A gripper's moving hook presses this tip against the flange of an oily steel panel with 500 N, at ten strokes a minute over two shifts; the panel adds up to 75 N sideways. Measured along the tip's axis from the rear face of the hook's block, the gripping face stands 6.5 mm out. The block is 8 mm thick and tapped 1/4-28 UNF right through, and a 4 mm lock nut sits between block and tip. Some users will set the face up to 9 mm further out. The panel's flat passes 9 mm below the axis, and small marks on the flange are allowed. We need 500 a year.

Oily sheet calls for an edge that breaks through the film, and marks are allowed, so the face gets teeth. V-grooves 0.6 mm deep at 2 mm pitch are cut both ways and leave flat tops 0.8 mm wide, which wear more slowly than points.

I turn the tip from 16MnCr5 hexagon bar, 11 mm across flats. The hexagon takes a spanner for setting, and its corners stay within 6.4 mm of the axis, clear of the panel. Only the face is case hardened; the thread stays tough.

The head is 2.5 mm thick, which with the 4 mm nut puts the face at 6.5 mm. The shank is 22.5 mm long: 4 for the nut, 8 for the block, and 10.5 to spare, so the thread still fills the block when the face is set 9 mm further out. A short neck under the head lets the nut run right home.

CAD program (CadQuery, mm):

```python
"""Pad tip."""

import math

import cadquery as cq

NECK_W = 1.5
TIP_D = 6.35
TIP_AF = 11
TIP_HEAD = 2.5
TIP_NECK_D, TIP_FACE_D, TIP_BEVEL = 5.1, 10.8, 1
PAD_SHANK = 22.5
TOOTH_PITCH, TOOTH_DEPTH, TOOTH_ROWS = 2, 0.6, 4


def half_section(corners):
    """The (radius, z) section of a turned piece."""
    return cq.Workplane("XZ").polyline(corners).close()


def tip_blank(shank):
    """A hexagon head on z = 0, with its threaded shank below."""
    r, neck, flat = TIP_D / 2, TIP_NECK_D / 2, TIP_FACE_D / 2
    bevel = half_section(
        [(0, 0), (flat + TIP_BEVEL, 0), (flat + TIP_BEVEL, TIP_HEAD - TIP_BEVEL), (flat, TIP_HEAD), (0, TIP_HEAD)]
    ).revolve(360, (0, 0, 0), (0, 1, 0))
    stem = half_section(
        [(0, 0), (neck, 0), (neck, -NECK_W), (r, -NECK_W), (r, r - neck - shank), (neck, -shank), (0, -shank)]
    ).revolve(360, (0, 0, 0), (0, 1, 0))
    return (
        cq.Workplane("XY")
        .polygon(6, TIP_AF / math.cos(math.pi / 6))
        .extrude(TIP_HEAD)
        .intersect(bevel)
        .union(stem)
    )


tip = tip_blank(PAD_SHANK)
for plane in ("XZ", "YZ"):
    grooves = (
        cq.Workplane(plane, origin=(0, 0, TIP_HEAD))
        .rarray(TOOTH_PITCH, 1, TOOTH_ROWS, 1)
        .polygon(4, 2 * TOOTH_DEPTH)
        .extrude(TIP_AF, both=True)
    )
    tip = tip.cut(grooves)

result = tip
```
